Litter flies up a fixed chute into a hopper that tips away to be emptied. When the hopper comes home, this seal must close the joint so that the fan's air and the dust don't leak.

The chute ends in an upright steel flange, 20 wide, round an opening 599 wide and 137 high with 10 mm corners. The hopper's front wall has the same opening. At home it stands 12 mm from the flange.

The hopper swings about a level axis 553 behind that wall and 267 below the opening's middle, so it arrives moving down as well as forward. Expect wet dust, a few hundred closings a year, and a home position that varies by a millimetre or two. 100 seals a year.

The seal has to give easily and follow a wall that doesn't arrive square, so it is soft foam, laser-cut in one piece. A closed frame has no joints at the corners to leak.

I make it 18 mm thick. The hopper presses it to 12 mm, a third of its height, and a home position 2 mm out still leaves 4 mm of squeeze.

The swing also drags the wall down while it presses, and most where the opening is nearest the axis's height: 553/198 × 6 mm, about 17 mm, at its lower edge, and 553/335 × 6 mm, about 10 mm, at its upper edge. The foam must lean and rub by that much, so I keep it as wide as it is thick, 18 mm, to stop it rolling over. That leaves 2 mm of the flange free all round. It is glued to the fixed flange, where falling litter can't strip it during emptying.

The inside follows the opening exactly. So the upper edge of the hopper's opening is still 10 mm high when it meets the foam, and scrapes down over it; that edge must be deburred and rounded, or it may cut the foam. Wear from the rubbing is the weak point and has to be tested.

The model, in CadQuery:

```python
"""Chute seal, drawn lying flat: x runs across the opening from its middle, y is the height over the road, and z runs from the hopper's side to the flange."""

import cadquery as cq

THIN = 1.52
RAIL_X = 330
RAIL_W = 38.1
INNER = RAIL_X - RAIL_W / 2
FIT_GAP = 2
TUNNEL_X = INNER - FIT_GAP
FRONT_WALL, REAR_WALL = [(-668, 124), (-668, 273, 160), (-7, 858), (5, 858)], [(-352, 70), (-352, 240), (-425, 350), (-7, 715), (5, 715)]
SEAL_T = 18


def rounded(u0, u1, v0, v1, r, t):
    """A flat plate with rounded corners."""
    return (
        cq.Workplane("XY", origin=((u0 + u1) / 2, (v0 + v1) / 2, 0))
        .rect(u1 - u0, v1 - v0)
        .extrude(t)
        .edges("|Z")
        .fillet(r)
    )


TUNNEL_HALF = TUNNEL_X - THIN
INLET = (-TUNNEL_HALF + 8, TUNNEL_HALF - 8, REAR_WALL[-1][1] + 3, FRONT_WALL[-1][1] - 3, 10)


def frame(opening, wide, t):
    """A flat frame round an opening."""
    u0, u1, v0, v1, r = opening
    piece = rounded(u0 - wide, u1 + wide, v0 - wide, v1 + wide, r + wide, t)
    return piece.cut(rounded(*opening, t))


def make_chute_seal():
    return frame(INLET, 18, SEAL_T)


result = make_chute_seal()
```
